A 2 kg gearmotor has to be held above the driven axle of a field mower, on the flush outer faces of two horizontal rails, and 40 such mounts are needed a year. From the axle's centre, the motor's axis lies 25 mm further from the mower's middle and 96.4 mm up, and the rails, each 20 mm high with a slot for M5 nuts, are centred 20 and 190 mm up; the axle's housing is 74 mm long, reaches 22 mm up and stands 11 mm out past the lower rail's face. The motor's 64 mm body passes inward, its flange has four M5 clearance holes on a 78 mm circle, and its chain pulls toward the axle with up to 729 N, 33 mm out from the rails, and must be tensioned as it wears.

A flat plate bridging both rails puts the motor where the chain needs it. It is laser-cut from 5 mm 6061-T6 and powder-coated.

The chain pulls 30 mm outside the plate's mid-plane, which makes 22 N m. With the rails 170 mm apart, up to 12.1 N m of it bends the plate on one side of the motor. Beside the 64.5 mm bore 39.5 mm of width is left, so the stress is about 74 MPa against a yield of about 240.

The four rail screws sit in upright slots with 5 mm of travel. From the middle, lifting the motor 2.5 mm takes up nearly 5 mm of chain. The clamped screws hold the pull by friction, so they must be tight.

The lower edge is an arch 80 mm wide, which clears the housing by 3 mm at each end. A leg on either side of it reaches the lower rail.

The model, in CadQuery:

```python
"""Motor plate, drawn flat: y is up, and z points away from the rails. Its origin is the motor's axis. It straddles the axle's housing, and its slots tension the motor's chain."""

import cadquery as cq
from math import pi, sqrt

CLEAR = {3: 3.4, 4: 4.5, 5: 5.5, 6: 6.6, 8: 9}  # clearance holes by thread
PLATE = 5
PROFILE = 20
DECK = 330
SILL = 140
HALF = PROFILE / 2
DECK_Z = DECK - HALF
SILL_Z = SILL + HALF
PITCH = 9.525
AXLE_TEETH, MOTOR_TEETH, LONG_LINKS, SHORT_LINKS = 18, 12, 78, 36
TYRE_D = 260
AXLE_Z = TYRE_D / 2
WHEELBASE = (LONG_LINKS - AXLE_TEETH) / 2 * PITCH
BLOCK_L = 74
MOTOR_AHEAD = 25
MOTOR_D = 64
MOTOR_PCD = 78
MOTOR_PLATE_W, MOTOR_PLATE_KNEE, MOTOR_PLATE_LEG, TENSION = 104, 210, 24, 5
FREE_LINKS = SHORT_LINKS - (AXLE_TEETH + MOTOR_TEETH) / 2
MOTOR_SPAN = PITCH / 4 * (FREE_LINKS + sqrt(FREE_LINKS**2 - 2 * ((AXLE_TEETH - MOTOR_TEETH) / pi) ** 2))
DRIVEN_X = -WHEELBASE / 2
MOTOR_X, MOTOR_Z = DRIVEN_X - MOTOR_AHEAD, AXLE_Z + sqrt(MOTOR_SPAN**2 - MOTOR_AHEAD**2)
MOTOR_PLATE_GAP = BLOCK_L / 2 + 3
MOTOR_PLATE_HOLES = [(MOTOR_X - 34, SILL_Z), (DRIVEN_X + MOTOR_PLATE_GAP + MOTOR_PLATE_LEG / 2, SILL_Z), (MOTOR_X - 34, DECK_Z), (MOTOR_X + 34, DECK_Z)]

left, right, foot = MOTOR_X - MOTOR_PLATE_W / 2, MOTOR_X + MOTOR_PLATE_W / 2, DRIVEN_X + MOTOR_PLATE_GAP + MOTOR_PLATE_LEG
arch = SILL + PROFILE + 8
corners = [(left, SILL - 2), (DRIVEN_X - MOTOR_PLATE_GAP, SILL - 2), (DRIVEN_X - MOTOR_PLATE_GAP, arch), (DRIVEN_X + MOTOR_PLATE_GAP, arch), (DRIVEN_X + MOTOR_PLATE_GAP, SILL - 2),
           (foot, SILL - 2), (foot, arch + 8), (right, MOTOR_PLATE_KNEE), (right, DECK + 1), (left, DECK + 1)]
plate = (
    cq.Workplane("XY")
    .polyline([(x - MOTOR_X, z - MOTOR_Z) for x, z in corners])
    .close()
    .extrude(PLATE)
    .edges("|Z")
    .fillet(4)
    .pushPoints([(0, 0)])
    .circle(MOTOR_D / 2 + 0.25)
    .cutBlind(PLATE)
    .polarArray(MOTOR_PCD / 2, 45, 360, 4)
    .circle(CLEAR[5] / 2)
    .cutBlind(PLATE)
    .pushPoints([(x - MOTOR_X, z - MOTOR_Z) for x, z in MOTOR_PLATE_HOLES])
    .slot2D(TENSION + CLEAR[5], CLEAR[5], 90)
    .cutBlind(PLATE)
)

result = plate
```
